A printer's 0.8 kg head carriage hangs on this upright part; x is from the carriage's centre line, y from the belt's height, and all fixings are M3. Behind it are a rail block (x 0 and 20, y -25.5 and -5.5, threads 3.5 deep), a belt clamp (x 11 and 21, y 2.65), a reader bracket (x 5 and 15, y 20.25) and a cable hanger (x -13.5 and -3.5, y 38). In front are a frame (x -38, 0, 38, y -33), a circuit board (x -2 and 46, y 2 and 48) and a lamp duct (x -35 and -25, y 19) blowing rearward through 25 x 30 mm about x -30, y -11; the cover's walls are at x ±52.5, its upper left slopes along y = x + 73, and it screws on at the right, y 35; ramps reach 3 m/s², yearly need 200.

Seven things and the cover fix to this piece, so it is a flat plate with fixings on both faces. I mill it from 6 mm aluminium bar and anodise it black.

The thickness comes from the rail block. Counterbores 3 mm deep leave 3 mm under the heads, and a 6 mm screw then enters the block by 3 of its 3.5 mm. The same plate gives full threads for board, duct, bracket and hanger, and its edge is thick enough for the cover's M3. The loads are slight: 0.8 kg weighs 7.8 N, and ramps of 3 m/s² add 2.4 N sideways.

The lamp's air needs a window of 25 x 30 mm, with corners of 3.5 mm for the cutter. It ends 14 mm short of the rail block's nearest counterbores.

The right edge stands at x 52.5, against the cover's wall, so the side screw pulls on solid metal. The left edge stops 2.5 mm short, and the upper left corner is cut at 45 degrees to stay inside the sloping cover.

The model, in CadQuery:

```python
"""Carriage back."""

import cadquery as cq

PITCH = {2: 0.4, 2.5: 0.45, 3: 0.5, 4: 0.7, 5: 0.8, 6: 1}
CLEAR = {2: 2.4, 2.5: 2.9, 3: 3.4, 4: 4.5, 5: 5.5, 6: 6.6}
COUNTERBORE = {3: 6.5, 4: 8, 5: 10}
MILL_R = 3.5  # inside corners of milled pieces
MGN12H = dict(w=12, h=8, pitch=25, m=3, top=13, gap=3, wide=27, long=45.4, holes=(20, 20), deep=3.5)
FLAG_T = 1.5
CLAMP_MOUNT = 10
X_CLAMP_BOLT = 3.5
YOKE_Z = 180
X_RAIL_V = -15.5
X_SENSOR_AT = (49, 29.5)
X_CLAMP_U = 16
X_JAW_V = 6.15
COVER_SIDE_Z = 215
X_BLOCK_U = 10
BACK_T = 6
BACK_U, BACK_V, BACK_SHOULDER = (-50, 52.5), (-40, 53), 32
FRAME_Z = 144
FRAME_T = 6
FRAME_BOLTS = (-38, 0, 38)
HEAD_PLATE_TOP = 142
LAMP_U = -30
LAMP_H = 40
LAMP_SINK = (25, 40)
LAMP_BASE = 10
LAMP_SPACER = 2
LAMP_Z = HEAD_PLATE_TOP + LAMP_SPACER
DUCT_SCREWS = [(-5, 55), (5, 55)]
HEAD_BOARD_AT = (22, 25)
HEAD_BOARD_HOLES = (48, 46)
READER_U = 10
READER_BOLTS = [(-5, -10), (5, -10)]
HANGER_U = -8.5
HANGER_V = 52
HANGER_BOLTS = [(-5, -14), (5, -14)]


def grid(a, b, x=0, y=0):
    return [(x + i * a / 2, y + j * b / 2) for i in (-1, 1) for j in (-1, 1)]


def level(spots, x=0, y=0):
    """A flat pattern about (x, y)."""
    return [(x + s[0], y + s[1]) for s in spots]


READER_V = X_SENSOR_AT[1] + FLAG_T / 2  # top of the reader's bracket
X_CLAMP_BOLTS = [(X_CLAMP_U + s * CLAMP_MOUNT / 2, X_JAW_V - X_CLAMP_BOLT) for s in (-1, 1)]
BACK_BOLTS = [(u, FRAME_Z + FRAME_T / 2 - YOKE_Z) for u in FRAME_BOLTS]

(left, right), (low, high) = BACK_U, BACK_V
back = (
    cq.Workplane("XY")
    .polyline([(left, low), (right, low), (right, high), (left + BACK_SHOULDER, high), (left, high - BACK_SHOULDER)])
    .close()
    .extrude(BACK_T)
)

# the lamp's warm air leaves here
window = (
    cq.Workplane("XY")
    .center(LAMP_U, LAMP_Z + (LAMP_BASE + LAMP_H) / 2 - YOKE_Z)
    .rect(LAMP_SINK[0], LAMP_H - LAMP_BASE)
    .extrude(BACK_T)
    .edges("|Z")
    .fillet(MILL_R)
)
back = back.cut(window)

back = (
    back.faces(">Z")
    .workplane(origin=(0, 0, 0))
    .pushPoints(grid(*MGN12H["holes"], X_BLOCK_U, X_RAIL_V) + X_CLAMP_BOLTS)
    .cboreHole(CLEAR[3], COUNTERBORE[3], 3)
    .pushPoints(BACK_BOLTS)
    .hole(CLEAR[3])
    .pushPoints(
        level(DUCT_SCREWS, LAMP_U, LAMP_Z - YOKE_Z)
        + grid(*HEAD_BOARD_HOLES, *HEAD_BOARD_AT)
        + level(READER_BOLTS, READER_U, READER_V)
        + level(HANGER_BOLTS, HANGER_U, HANGER_V)
    )
    .hole(3)
)

# Blind thread, drilled three pitches deeper.
back = (
    back.faces(">X")
    .workplane(origin=(right, COVER_SIDE_Z - YOKE_Z, BACK_T / 2))
    .pushPoints([(0, 0)])
    .hole(3, 7)
    .pushPoints([(0, 0)])
    .hole(3 - PITCH[3], 7 + 3 * PITCH[3])
)

result = back
```
